Design the side wall of a tracked snow vehicle's hull: two per vehicle, 500 a year. It joins the fixed panels of the hull and carries one track frame and one gearbox. Coordinates are (y forward, z up from the ground), in mm.

- Track frame: M8 bolts at (-122, 89.5) and (155, 89.5). The track's middle runs 55 outboard and may carry the whole 380 N. On the wall's outer face a doubler of the same alloy, 42 wide and 2.28 thick, runs from each bolt up to the two M4 screws above it.
- Gearbox: a 12 mm shaft passes at (-289, 140). On a line from there that rises forward at 30 degrees, M4 screws sit 14 along and 30 to each side, and 38 along and 19 to each side.
- M4 screws: floor, y -290, -75, 15, 105 at z 93; rear panel, (-349.5, 161), (-341, 124), (-328, 103.5), (-309, 84.5); chin, (182, 80), (227, 126); bulkhead, (-149.5, 130), (-149.5, 156); fender and nose, y -351, -163.5, -137.5, -106.5, 6, 139.5, 170.5, 208 at z = 168 - 0.091y.

All panels bring their own flanges. The fender's panel lies at z = 177.5 - 0.091y. Keep 60 clear of the ground.

Since every panel brings a flange, the wall can stay flat. A flat plate with plain through holes has no hand, so one part serves both sides, and a laser cuts it complete.

It is 2.28 mm 5052 aluminium, left bare, as this alloy stands wet snow. The track's load of 380 N at 55 mm is 21 N m, which the two M8 bolts share; the flange of the floor lies behind the wall there. Above the floor the wall needs its doublers: at each bolt, a strip 42 mm wide would bear 10.5 N m at 288 MPa, and 5052-H32 may yield at 160. Wall and doubler together bear it at 144 MPa.

The lower edge runs at z 70, which leaves metal under the bolts and 10 mm more than the clearance asked for. The rear edge follows the line of the rear panel's screws, in two slopes. In front the edge rises at 45.5 degrees, ahead of both chin screws. The top edge stays 1.5 mm under the fender's panel.

The 24 holes for M4 are 4.5 mm, which lets screws find their nuts in bent flanges. The shaft's hole is 16 mm, so the 12 mm shaft never touches the wall.

CAD program (FreeCAD, mm):

```python
"""Side wall."""

import math
import FreeCAD as App
import Part
from FreeCAD import Vector

SKIN = 1.52
PLATE = 2.28
M4_CLEAR = 4.5
M8_CLEAR = 8.4
SCREW_EDGE = 9.5
KEEL_Z = 70
CLEARANCE = 108
FLOOR_Z = CLEARANCE + PLATE
TAIL_Y, KNEE_Y, HEEL_Y, TOE_Y = -370.5, -348, -308, 193
CHIN_SLOPE = 45.5
REAR_SCREWS = [(-349.5, 161), (-341, 124), (-328, 103.5), (-309, 84.5)]
CHIN_SCREWS = [(182, 80), (227, 126)]
FLOOR_SCREWS = [(y, 93) for y in (-290, -75, 15, 105)]
BULKHEAD_Y = -140
BULKHEAD_SCREWS = [(BULKHEAD_Y - SCREW_EDGE, z) for z in (130, 156)]
DOUBLER_PITCH = 31
UNDER_Z, RAKE = 177.5, 5.2  # height of the underside at y = 0, and its fall toward the front
FENDER_SCREW_Y, STAY_SCREWS_Y, NOSE_SCREW_Y = -351, (-163.5, 6), 208
PIVOT_Y, PIVOT_Z = (-122, 155), 89.5
SPROCKET = (-289, 140)
TRAIN_TILT = 30
CASE_SCREWS = [(14, -30), (38, -19), (38, 19), (14, 30)]


def tan(degrees):
    return math.tan(math.radians(degrees))


def under(y, lift=0):
    """Height of the fenders' underside, or of a plane lift above it."""
    return UNDER_Z - y * tan(RAKE) + lift * math.hypot(1, tan(RAKE))


def eaves(*ys):
    """Places of the screws along the top of the wall."""
    return [(y, under(y) - SCREW_EDGE) for y in ys]


def gearbox(u, v):
    tilt = math.radians(TRAIN_TILT)
    y, z = SPROCKET
    return (y + u * math.cos(tilt) + v * math.sin(tilt), z + u * math.sin(tilt) - v * math.cos(tilt))


DOUBLER_SCREWS = [eaves(y - DOUBLER_PITCH / 2, y + DOUBLER_PITCH / 2) for y in PIVOT_Y]
UNDERSIDE_SCREWS, STAY_SCREWS = [*eaves(FENDER_SCREW_Y), *DOUBLER_SCREWS[0], DOUBLER_SCREWS[1][0]], eaves(*STAY_SCREWS_Y)
NOSE_SCREWS = [DOUBLER_SCREWS[1][1], *eaves(NOSE_SCREW_Y)]
PIVOTS = [(y, PIVOT_Z) for y in PIVOT_Y]


def holes(spots, diameter):
    """Holes square to the wall, through all."""
    return [Part.makeCylinder(diameter / 2, 2 * PLATE, Vector(-PLATE, y, z), Vector(1, 0, 0)) for y, z in spots]


prow = TOE_Y + (under(272, -SKIN) - KEEL_Z) / tan(CHIN_SLOPE)
case = [gearbox(*spot) for spot in CASE_SCREWS]
outline = [(TAIL_Y, under(TAIL_Y, -SKIN)), (KNEE_Y, FLOOR_Z), (HEEL_Y, KEEL_Z), (TOE_Y, KEEL_Z), (prow, under(prow, -SKIN))]
points = [Vector(-PLATE / 2, y, z) for y, z in outline]
wall = Part.Face(Part.makePolygon(points + points[:1])).extrude(Vector(PLATE, 0, 0))
wall = wall.cut(
    holes(REAR_SCREWS + CHIN_SCREWS + FLOOR_SCREWS + BULKHEAD_SCREWS + UNDERSIDE_SCREWS + STAY_SCREWS + NOSE_SCREWS + case, M4_CLEAR)
    + holes(PIVOTS, M8_CLEAR)
    + holes([SPROCKET], 16)
)

result = wall
Part.show(result)
```
